- One side plate of a robot's elbow fork. It links the forearm to a free-running bearing, opposite the driven side.
- Datum: elbow axis at the arm's middle; x away from this plate, y back, z up with the forearm hanging.
- Bearing 6804 (20 x 32 x 7) on the upper arm's axle, from x = -29.5 to -36.5. Its inner ring is tight; the outer ring must float.
- Upper arm: side face at x = -28.5. The forearm turns past it by 140 degrees.
- Forearm's cross-piece: end face at x = -31, y = -9 to 39, z = -37 to -46; M4 threads at y = -2 and 32, z = -41.5.
- A round cover is screwed on outside with two M3 screws, at y = ±20 on the axis.
- The bearing must set the plate's position, not the cross-piece.
- Load: 280 N on the bearing, along the forearm, with a held prop, and up to 600 N for milliseconds in a drum blow.
- Ten a year.

The bearing decides where this plate sits, so nothing else may locate it. The bore is 32.02 mm, right through, with a lead-in on the inner side. The plate slides over the bearing, settles, and is only then screwed to the cross-piece.

There a 1.5 mm rebate takes the cross-piece's end. Its step stays 0.2 mm clear of the upper edge, so it cannot push the plate off line. Friction carries the load. As the foot is offset by 15 mm, the worse of the two M4 screws sees 600 / 2 + 600 x 15 / 34 = 565 N; at 5 kN and a coefficient of 0.15 it holds 750 N.

I mill it from 6061-T6, as bore and rebate have to be true to each other. It is 7 mm thick, the bearing's width, and runs 1 mm clear of the upper arm. A disc of 31 mm radius leaves 15 mm round the bore, with room for the cover's M3 threads. Straight flanks join it to the foot, which is offset 15 mm to the back like the cross-piece.

The model, in CadQuery:

```python
"""Elbow idler cheek left."""

import math
import cadquery as cq

ELBOW_AHEAD = 15  # J4 ahead of the arm's centre line
CLEAR = {3: 3.4, 4: 4.5, 5: 5.5, 6: 6.6, 8: 9}
LEAD = 0.5  # lead-in chamfer
RELIEF = 0.2  # between the rebate's step and the cross-piece's upper edge
ELBOW_LENGTH = 53
PROUD = 2  # output above the case
PILOT = 1  # output inside its link
GAP = PROUD - PILOT  # between links
BACK_WALL = 6
CHEEK_T, REBATE, BRIDGE_FROM, BRIDGE_T, BRIDGE_HALF, BRIDGE_SCREW = 7, 1.5, 37, 9, 24, 17
BRIDGE_TO = BRIDGE_FROM + BRIDGE_T
ELBOW_CHEEK_R = 31
ELBOW_IDLER_OUTSIDE = 32  # 6804
SEAT_FIT = 0.02
DOME_SCREW_R = 20
FAR = 300


def both(v):
    return (-v, v)


def half_span(length):
    """Half the width of the ring round a drive."""
    return (length - PROUD + BACK_WALL) / 2


def touch(y, z, turn):
    """Where the flank from a corner of the foot touches the cheek's round."""
    angle = math.atan2(z, y) + turn * math.acos(ELBOW_CHEEK_R / math.hypot(y, z))
    return ELBOW_CHEEK_R * math.cos(angle), ELBOW_CHEEK_R * math.sin(angle)


def make_elbow_idler_cheek_left():
    """Origin on the joint's axis, in the middle of the arm; it lies on an idler, at negative x, where its rebate has room to let it settle."""
    inner = -(half_span(ELBOW_LENGTH) + GAP)
    foot = [(ELBOW_AHEAD + y, z) for y, z in ((-BRIDGE_HALF, -BRIDGE_FROM), (-BRIDGE_HALF, -BRIDGE_TO), (BRIDGE_HALF, -BRIDGE_TO), (BRIDGE_HALF, -BRIDGE_FROM))]

    # Seen from the side: y across, z up
    cheek = (
        cq.Workplane("YZ", origin=(inner, 0, 0))
        .moveTo(*touch(*foot[-1], 1))
        .threePointArc((0, ELBOW_CHEEK_R), touch(*foot[0], -1))
        .lineTo(*foot[0])
        .lineTo(*foot[1])
        .lineTo(*foot[2])
        .lineTo(*foot[3])
        .close()
        .extrude(-CHEEK_T)
        .edges(cq.selectors.NearestToPointSelector((inner - CHEEK_T / 2, *foot[0])))
        .fillet(6.5)
    )

    rebate = (
        cq.Workplane("XY")
        .box(REBATE, 2 * FAR, FAR, centered=(False, True, False))
        .translate((inner - REBATE, 0, -BRIDGE_FROM + RELIEF - FAR))
    )
    cheek = cheek.cut(rebate)

    # Through seat of the idler bearing. The cheek is slid over the bearing, which lines it up.
    seat = ELBOW_IDLER_OUTSIDE + SEAT_FIT
    return (
        cq.Workplane("YZ", origin=(inner, 0, 0))
        .add(cheek)
        .pushPoints([(0, 0)])
        .cskHole(seat, seat + 2 * LEAD, 90)
        .pushPoints([(ELBOW_AHEAD + y, -BRIDGE_FROM - BRIDGE_T / 2) for y in both(BRIDGE_SCREW)])
        .hole(CLEAR[4])
        .pushPoints([(y, 0) for y in both(DOME_SCREW_R)])
        .hole(3)
    )


result = make_elbow_idler_cheek_left()
```
